- The plate that carries a rack on a lifting robot. 1,000 a year.
- Datum: the lift's centre; x across, y rearward.
- Carrier below: M6 threads at the centre and at (±121, ±100) and (±121, ±218). The deck's top may be at most 8 mm above it and must have nothing standing proud.
- Two ribs, 442 mm long, are welded underneath, 139 to 143 either side. A thin rim is welded under the edge.
- A sensor nose, 201 mm wide, stands in front, with its back at y −345. The deck passes it on the way up and down.
- The body below reaches 250 either side, 421 ahead and 379 behind, with cut corners.
- Load: 5.9 kN. A bent rack may rest only on the two long edges.
- Scraped daily by steel racks.

The hard case is a bent rack on the long edges: 2,950 N on each, 101 mm outside the rib. Counting only the rib's 442 mm of length, a 5 mm plate sees 2,950 × 101 / (442 × 5² / 6) = 162 MPa. S355 keeps a factor of two on that, where mild steel would have less than 1.5.

The plate is laser-cut, 488 × 752 mm, with the corners cut like the body's so that none sticks out. A notch 210 wide leaves more than 4 mm beside the nose and 2 behind it.

Nine countersunk M6 screws hold it. Their heads are about 3.7 mm deep, so they lie flush in 5 mm and racks slide over them. There are also 22 tapped M4 holes. The plate is powder coated after rim and ribs are welded on.

The model, in CadQuery:

```python
"""Deck. The origin is on the floor, 21 mm ahead of the lift's centre; z points up."""

import cadquery as cq

CLEAR = {3: 3.4, 4: 4.5, 5: 5.5, 6: 6.6, 8: 9, 10: 11}
SINK = 2.24  # head of an ISO 10642 screw, in diameters
DECK_X, DECK_Y, DECK_DIAGONAL, DECK_R, DECK_TOP, DECK_T = 244, 376, 552, 36, 255, 5
NOTCH_X = 105
NOTCH_Y = -322
LIFT_Y = 21
DECK_BOLTS = [(0, LIFT_Y)] + [(x, LIFT_Y + y) for x in (-121, 121) for y in (-218, -100, 100, 218)]
DECK_TAPS = [(s * x, y) for s in (-1, 1) for x, y in ((155, -361), (155, -290), (123, -290), (100, -262), (100, -181),
                                                      (204, -202), (204, 50), (204, 310), (153, 344), (153, 364), (122, 364))]


def notch_corners(y):
    """Selects the notch's upright edges at y."""
    return cq.selectors.BoxSelector((-NOTCH_X - 1, y - 1, DECK_TOP - DECK_T), (NOTCH_X + 1, y + 1, DECK_TOP))


def make_deck():
    """An octagon with a notch in its front for the sensor nose."""
    notch = (
        cq.Workplane("XY", origin=(0, -DECK_Y, DECK_TOP - DECK_T))
        .box(2 * NOTCH_X, NOTCH_Y + DECK_Y, DECK_T, centered=(True, False, False))
    )
    return (
        cq.Workplane("XY", origin=(0, 0, DECK_TOP))
        .rect(2 * DECK_X, 2 * DECK_Y)
        .extrude(-DECK_T)
        .edges("|Z").chamfer(DECK_X + DECK_Y - DECK_DIAGONAL)
        .edges("|Z").fillet(DECK_R)
        .cut(notch)
        .edges("|Z").edges(notch_corners(NOTCH_Y)).fillet(4)
        .edges("|Z").edges(notch_corners(-DECK_Y)).fillet(3)
        .faces(">Z").workplane(origin=(0, 0, DECK_TOP))
        .pushPoints(DECK_BOLTS)
        .cskHole(CLEAR[6], SINK * 6, 90)
        .faces(">Z").workplane(origin=(0, 0, DECK_TOP))
        .pushPoints(DECK_TAPS)
        .hole(4)
    )


result = make_deck()
```
